The X-ray tube hangs at one end of a C-shaped arm that turns about a level axis, and a small added mass trims the arm's balance. It must give at least 8 N m about that axis, which lies 635 mm above the underside of the tube's mounting plate. Measured from the beam's centre on that underside, two M8 threads wait at 60 mm left and right and 112 mm forward. Screw heads of 10 mm diameter stand at 102 mm left and right, 98 mm forward. The tube, 170 mm in diameter, lies crosswise with its axis 95 mm below the plate. Its port ring, 124 mm in diameter and centred on the beam, reaches up to the plate. The place is enclosed and dry, but the arm turns over in use. One per machine, 80 a year.

Eight newton metres at about 645 mm from the axis means at least 1.27 kg in the space beside the tube. Steel is cheap and dense; aluminium on the same footprint would be 58 mm thick instead of 20. A length sawn from standard 50 x 20 mm flat bar needs no further shaping.

At 180 mm long it weighs 1.39 kg and gives 1.39 x 9.81 x 0.645 = 8.8 N m. It ends 7 mm short of the screw heads on each side, and its nearest edge stays 25 mm from the tube's port ring. Two plain 9 mm holes, 120 mm apart, take the M8 screws, so the weight stays clamped whichever way the arm turns. Zinc plating keeps rust off.

The model, in build123d:

```python
"""Trim weight. The origin lies midway between the two screws, 112 mm forward of the beam's centre, on the face that meets the plate; +Z points down, away from the plate."""

from build123d import *

def grid(us, vs):
    return [(u, v) for u in us for v in vs]


def pair(size):
    return (-size, size)


CLEAR = {3: 3.4, 4: 4.5, 5: 5.5, 6: 6.6, 8: 9, 10: 11, 12: 13.5}
TRIM_SIZE = (180, 50, 20)
TRIM_SCREWS = grid(pair(60), [0])
LOW, HIGH = (Align.CENTER, Align.CENTER, Align.MIN), (Align.CENTER, Align.CENTER, Align.MAX)
FACING = {"+Z": Rot(0, 0, 0), "-Z": Rot(180, 0, 0), "+X": Rot(0, 90, 0), "-X": Rot(0, -90, 0), "+Y": Rot(-90, 0, 0), "-Y": Rot(90, 0, 0)}


def at(way, level, spots):
    """Places on the face at this level that looks this way; a spot gives the two other coordinates."""
    k = "XYZ".index(way[1])
    return [Pos(*spot[:k], level, *spot[k:]) * FACING[way] for spot in spots]


def drill(places, diameter, depth):
    with Locations(*places):
        Cylinder(diameter / 2, depth, align=HIGH, mode=Mode.SUBTRACT)


with BuildPart() as weight:
    Box(*TRIM_SIZE, align=LOW)
    drill(at("-Z", 0, TRIM_SCREWS), CLEAR[8], TRIM_SIZE[2])

result = weight.part
```
